Conduits enter a wall-mounted panelboard from above, through the wall that closes the top of its steel box.

- The box is a channel, 505 mm wide inside and 146 mm deep, with front lips that leave 470 mm between them. The wall closes its end, flush with the edges.
- Four 10-32 thread-rolling screws come in through the channel's sides, 12 mm below the top, 32 and 114 mm from the back.
- The installer can take the wall out to punch other holes.
- Conduits of 1/2 to 2 in, mostly 1/2 in. Hole diameters: 22.2 mm for 1/2 in, 28.2 for 3/4, 34.9 for 1, 50 for 1 1/2 and 62.7 for 2 in.
- Unused openings stay closed and stand a 44 N push, yet open with a tap of a screwdriver.
- Conduits earth through bare metal.
- Indoor use; 4,000 a year.

Openings that hold against 44 N but break out by hand call for half-sheared knockouts. Each slug is pushed in 0.9 mm and cut free except for three ties, 2 mm wide and 0.6 mm thick. A 44 N push in the middle gives 44 / (3 x 2 x 0.6) = 12 N/mm2 of shear. A push at the rim loads one tie more and is to be tested.

There are 23 knockouts: fifteen for 1/2 in, four for 3/4, two for 1, and one each for 1 1/2 and 2 in. The 1 1/4 in size is missed, so the installer must punch it.

The wall is 1.5 mm galvanised steel, bare for earthing, punched on a turret and bent four times on a brake. Its side flanges take the screws. Each hole has a collar 1.3 mm deep, which gives 2.8 mm of thread; the sheet alone would hold under two turns. The front flange fills the gap between the channel's lips with 0.5 mm to spare at each end.

The part in build123d (millimetres):

```python
"""Top end wall. Origin: on its outer face, at the box's back, in the middle of the width; Y toward the front, Z down into the box."""

import math
from build123d import *

PILOT_10 = 4.4
COLLAR_H = 1.3
BOX_W = 508
BOX_D = 146
BOX_T = 1.5
BOX_LIP = 19
END_FLANGE = 22
CORNER_SCREW_IN, CORNER_SCREW_ZS = 12, (32, 114)
KNOCKOUTS = [(62.7, -198, 73), (50, -29, 73), (34.9, 28, 46), (34.9, 28, 100),
             *[(28.2, x, y) for x in (-135, -85) for y in (48, 98)],
             *[(22.2, 74 + 36 * k, y) for k in range(5) for y in (37, 73, 109)]]
KNOCKOUT_H, KNOCKOUT_SLIT, KNOCKOUT_TIE, KNOCKOUT_TIES = 0.9, 0.12, 2, 3


def traced(start, heading, moves):
    """Places and headings along a line of flats (a length) and bends (angle to the left, radius): a list for each move."""
    here, steps = Vector(start), []
    for move in moves:
        ahead = Vector(1, 0).rotate(Axis.Z, heading)
        if isinstance(move, tuple):
            angle, radius = move
            centre = here + ahead.rotate(Axis.Z, math.copysign(90, angle)) * radius
            steps.append([(centre + (here - centre).rotate(Axis.Z, a), heading + a) for a in (0, angle / 2, angle)])
        else:
            steps.append([(here, heading), (here + ahead * move, heading)])
        here, heading = steps[-1][-1]
    return steps


def formed(start, heading, moves, t):
    """Section of sheet t whose middle line makes these moves."""
    steps = [[[p + Vector(0, side * t / 2).rotate(Axis.Z, h) for p, h in step] for side in (1, -1)] for step in traced(start, heading, moves)]
    with BuildSketch() as section:
        with BuildLine():
            for left, right in steps:
                for points in (left, right):
                    Line(*points) if len(points) == 2 else ThreePointArc(*points)
            Line(steps[0][0][0], steps[0][1][0])
            Line(steps[-1][0][-1], steps[-1][1][-1])
        make_face()
    return section.sketch


def folded(corners, t):
    """Section of sheet t whose middle line runs through the corners, each bent at an inner radius of t."""
    radius = 1.5 * t
    legs = [Vector(b) - Vector(a) for a, b in zip(corners, corners[1:])]
    headings = [math.degrees(math.atan2(leg.Y, leg.X)) for leg in legs]
    turns = [(b - a + 180) % 360 - 180 for a, b in zip(headings, headings[1:])]
    setbacks = [0, *(radius * math.tan(math.radians(abs(a)) / 2) for a in turns), 0]
    moves = []
    for k, leg in enumerate(legs):
        moves += [leg.length - setbacks[k] - setbacks[k + 1], *((a, radius) for a in turns[k:k + 1])]
    return formed(corners[0], headings[0], moves, t)


def both_sides(half):
    """A symmetric middle line from its right half."""
    return [(-x, z) for x, z in reversed(half)] + list(half)


def oblong(x0, x1, y0, y1, r=0):
    with BuildSketch() as sketch:
        with Locations(((x0 + x1) / 2, (y0 + y1) / 2)):
            RectangleRounded(abs(x1 - x0), abs(y1 - y0), r) if r else Rectangle(abs(x1 - x0), abs(y1 - y0))
    return sketch.sketch


def discs(d, places):
    with BuildSketch() as sketch:
        with Locations(*places):
            Circle(d / 2)
    return sketch.sketch


def along_x(section, x0, x1, mode=Mode.ADD):
    extrude(Plane.YZ.offset(x0) * section, x1 - x0, dir=(1, 0, 0), mode=mode)


def along_y(section, y0, y1, mode=Mode.ADD):
    extrude(Plane.XZ.offset(-y0) * section, y1 - y0, dir=(0, 1, 0), mode=mode)


def along_z(sketch, z0, z1, mode=Mode.ADD):
    extrude(Plane.XY.offset(z0) * sketch, z1 - z0, dir=(0, 0, 1), mode=mode)


def pierce(sketch):
    along_z(sketch, -2 * BOX_D, 2 * BOX_D, Mode.SUBTRACT)


END_WEB, END_LIP, END_RELIEF = BOX_W / 2 - 4 * BOX_T, BOX_W / 2 - BOX_LIP - 0.5, 4 * BOX_T
END_EAR = BOX_D - BOX_T - 0.2
END_ACROSS = both_sides([(BOX_W / 2 - 1.5 * BOX_T, z) for z in (BOX_T / 2, END_FLANGE)])
END_ALONG = [(1.5 * BOX_T, END_FLANGE), (1.5 * BOX_T, BOX_T / 2), (BOX_D - BOX_T / 2, BOX_T / 2), (BOX_D - BOX_T / 2, BOX_LIP)]
knockouts = KNOCKOUTS

t, middle, inside = BOX_T, (BOX_D / 2, BOX_T / 2), BOX_W / 2 - 2 * BOX_T
screws = [(y, CORNER_SCREW_IN) for y in CORNER_SCREW_ZS]
with BuildPart() as end:
    along_y(folded(END_ACROSS, t), END_RELIEF, BOX_D - END_RELIEF)
    along_x(folded([*END_ALONG[:2], middle], t), -END_WEB, END_WEB)
    along_x(folded([middle, *END_ALONG[2:]], t), -END_LIP, END_LIP)
    for s in (-1, 1):
        along_z(oblong(s * (END_LIP + t), s * END_WEB, BOX_D / 2, END_EAR), 0, t)
        along_x(discs(PILOT_10 + t, screws), s * inside, s * (inside - COLLAR_H))
    along_x(discs(PILOT_10, screws), -BOX_W, BOX_W, Mode.SUBTRACT)
    for size in sorted({d for d, _, _ in knockouts}):
        places = [(x, y) for d, x, y in knockouts if d == size]
        slugs = discs(size - 2 * KNOCKOUT_SLIT, places)
        with BuildSketch(mode=Mode.PRIVATE) as slits:
            with Locations(*places):
                Circle(size / 2)
                with PolarLocations(size / 2, KNOCKOUT_TIES):
                    Rectangle(t, KNOCKOUT_TIE, mode=Mode.SUBTRACT)
            add(slugs, mode=Mode.SUBTRACT)
        pierce(slits.sketch)
        along_z(slugs, t, t + KNOCKOUT_H)
        along_z(slugs, 0, KNOCKOUT_H, Mode.SUBTRACT)

result = end.part
```
